- Carries a mitre gear at one end and a spur gear at the other, inside a robot's wrist.
- Datum: the point where its axis crosses that of the mating mitre gear's shaft (mm).
- Mitre gear: bore 15, key 5 × 5 × 14 centred at 24.5. With its setting shims it fills 16 to 33 and must be held there. Its teeth push at a radius of 17, 17 from the datum.
- Ball bearings 15 × 28 × 7: 33 to 40 and 66 to 73. Their inner rings turn under load. The sleeve round them has a shoulder for each outer ring, at 40 and 66, which keeps the two bearings apart.
- Spur gear: bore 15, hub 73 to 92, teeth 82 to 92 at a radius of 22, key 5 × 5 × 14 centred at 83.
- The mating shaft carries a ring 19 across near the crossing point, so stay more than 10 from it. A cover's inner face lies at 96.
- 12.3 N m peak, reversing, at 3,060 rpm, in grease.
- Two in each robot: 3,000 a year.

Everything on the shaft has a bore of 15, so it keeps a nominal 15 from 13 to 95 and needs no shoulders. The parts stack against each other between two circlip grooves, at 16 and 92.

Rings that turn under load must be tight, so the seats are ground to 15.006. Between the bearings the shaft drops to 14.9, and a warmed ring passes that stretch without gripping.

The keyways are the weak sections. Counted as a 12 mm round, one sees 16 × 12,300 / (π × 12³) = 36 MPa in torsion. The mitre gear's 12,300 / 17 = 720 N acts 14 mm beyond its keyway's end and adds about 60 MPa of bending there. Quenched and tempered 42CrMo4 carries that easily and needs no hardening after machining, so there is no distortion to correct.

The stock is faced and grooved on the lathe, then keyed and ground.

CAD program (OpenSCAD, mm):

```openscad
// Cross shaft.

$fn = 96;

K5 = 0.006;
RELIEF = 0.1;  // between the bearing seats the shaft is so much under its nominal size
GEAR_BOX_FLOOR = 68;
SLEEVE_NOSE = 33;
SLEEVE_FLANGE_THICK = 5;
WRIST_SPUR_WIDTH = 10;
WRIST_SPUR_AT = 82;
T_MITRE_FRONT = 16;
SHAFT_D = 15;
CROSS_SHAFT_FROM = 13;
CROSS_SHAFT_TO = 95;
KEY_WIDTH = 5;
KEY_HEIGHT = 5;
KEY_DEPTH = 3;
SHORT_KEY = 14;
T_MITRE_KEY = 24.5;
SPUR_KEY = 83;
// DIN 471
CIRCLIP_GROOVE = 14.3;
CIRCLIP_THICK = 1;
B6902_WIDTH = 7;
CHAMFER = 0.5;

SLEEVE_END = GEAR_BOX_FLOOR + SLEEVE_FLANGE_THICK;
SPUR_END = WRIST_SPUR_AT + WRIST_SPUR_WIDTH;

module ring(inside, outside, start, end) {
    translate([0, 0, start])
        rotate_extrude()
            translate([inside / 2, 0])
                square([(outside - inside) / 2, end - start]);
}

// The groove of a circlip that bears on a face and lies beyond it along way.
module circlip_groove(face, way) {
    beyond = face + way * (CIRCLIP_THICK + 0.1);
    ring(CIRCLIP_GROOVE, CIRCLIP_GROOVE + 10, min(face, beyond), max(face, beyond));
}

// A parallel key where it lies in a shaft along z, toward +x.
module key(d, middle, length) {
    reach = (length - KEY_WIDTH) / 2;
    translate([d / 2 - KEY_DEPTH, 0, middle])
        rotate([90, 0, 90])
            linear_extrude(KEY_HEIGHT)
                hull()
                    for (v = [-reach, reach])
                        translate([0, v]) circle(d = KEY_WIDTH);
}

// The turned shaft, with a chamfer on each edge, which takes the whole of a low shoulder.
module blank() {
    seat = (SHAFT_D + K5) / 2;
    relief = (SHAFT_D - RELIEF) / 2;
    relief_from = SLEEVE_NOSE + B6902_WIDTH + 2;
    relief_to = SLEEVE_END - B6902_WIDTH - 2;
    rotate_extrude()
        polygon([
            [0, CROSS_SHAFT_FROM],
            [seat - CHAMFER, CROSS_SHAFT_FROM],
            [seat, CROSS_SHAFT_FROM + CHAMFER],
            [seat, relief_from - CHAMFER],
            [relief, relief_from],
            [relief, relief_to],
            [seat, relief_to + CHAMFER],
            [seat, CROSS_SHAFT_TO - CHAMFER],
            [seat - CHAMFER, CROSS_SHAFT_TO],
            [0, CROSS_SHAFT_TO]
        ]);
}

difference() {
    blank();
    circlip_groove(T_MITRE_FRONT, -1);
    circlip_groove(SPUR_END, 1);
    for (z = [T_MITRE_KEY, SPUR_KEY])
        key(SHAFT_D, z, SHORT_KEY);
}
```
